A long ram tube, 58 mm outside and 50 mm bore, is too awkward to thread, so it gets a short threaded collar welded to its top. The tube's mouth is countersunk 2 mm at 45 degrees. Into the collar screws a gland with an M53x1.5 thread that reaches 20 mm below its 58 mm head; its plain 49.9 mm nose goes on to 38 mm below the head and must end 8 mm below the tube's mouth, so that the last 6 mm sit in the honed bore. The piston goes in through the collar, and its seal is 51.2 mm across when free. At full stroke the piston pulls on the gland with 27.5 kN; the space above the piston is vented. 600 a year, two per truck.

For the gland's nose to end 8 mm inside the tube, the collar has to be 30 mm high. It is turned from S355 bar, to weld to the tube.

Its lower end is a short 45 degree cone that sits in the countersunk mouth. This centres the collar on the bore and backs the weld from inside. A small bevel outside makes the weld groove.

Below the thread the bore is 51.2 mm, as wide as the free seal, so the seal passes without being cut and the countersink then squeezes it into the tube. Nothing runs on the seam. But the gland's nose has only 0.1 mm of play in the honed bore just below it, so the weld is made on an expanding mandrel, which keeps the bore from shrinking.

The collar's wall is thinnest at the thread, 2.5 mm. With no oil pressure above the piston it carries only the pull: 27.5 kN on 436 mm² is 63 MPa. The seam is thinner still: the countersink leaves 2 mm of the tube's end, and 27.5 kN on 352 mm² is 78 MPa. S355 yields at about 355 MPa, so both hold, provided that the weld fills its groove to the root. The threaded part is relieved to 26 mm, deeper than the gland's 20 mm, so the head seats first.

The part in FreeCAD (millimetres):

```python
"""Main ram neck."""

import FreeCAD as App
import Part
from FreeCAD import Vector

MAIN_RAM = dict(tube=58, bore=50, thread=53)
GLAND_THREAD = 20
RAM_NECK = 30
NECK_CONE = 2


def lathe(*profile):
    """Revolves corners (radius, z) about z."""
    points = [Vector(x, 0, z) for x, z in profile]
    face = Part.Face(Part.makePolygon(points + points[:1]))
    return face.revolve(Vector(0, 0, 0), Vector(0, 0, 1), 360)


ram = MAIN_RAM

r, seat, thread = ram["tube"] / 2, ram["bore"] / 2 + NECK_CONE, ram["thread"] / 2
bore, tip = seat - 1.4, -RAM_NECK - 1.2
neck = lathe(
    (bore, tip),
    (seat - 1.2, tip),
    (seat, -RAM_NECK),
    (seat + 0.3, -RAM_NECK),
    (r, r - seat - RAM_NECK),
    (r, 0),
    (thread, 0),
    (thread, -GLAND_THREAD - 6),
    (bore, 0.5 - RAM_NECK),
)

result = neck
Part.show(result)
```
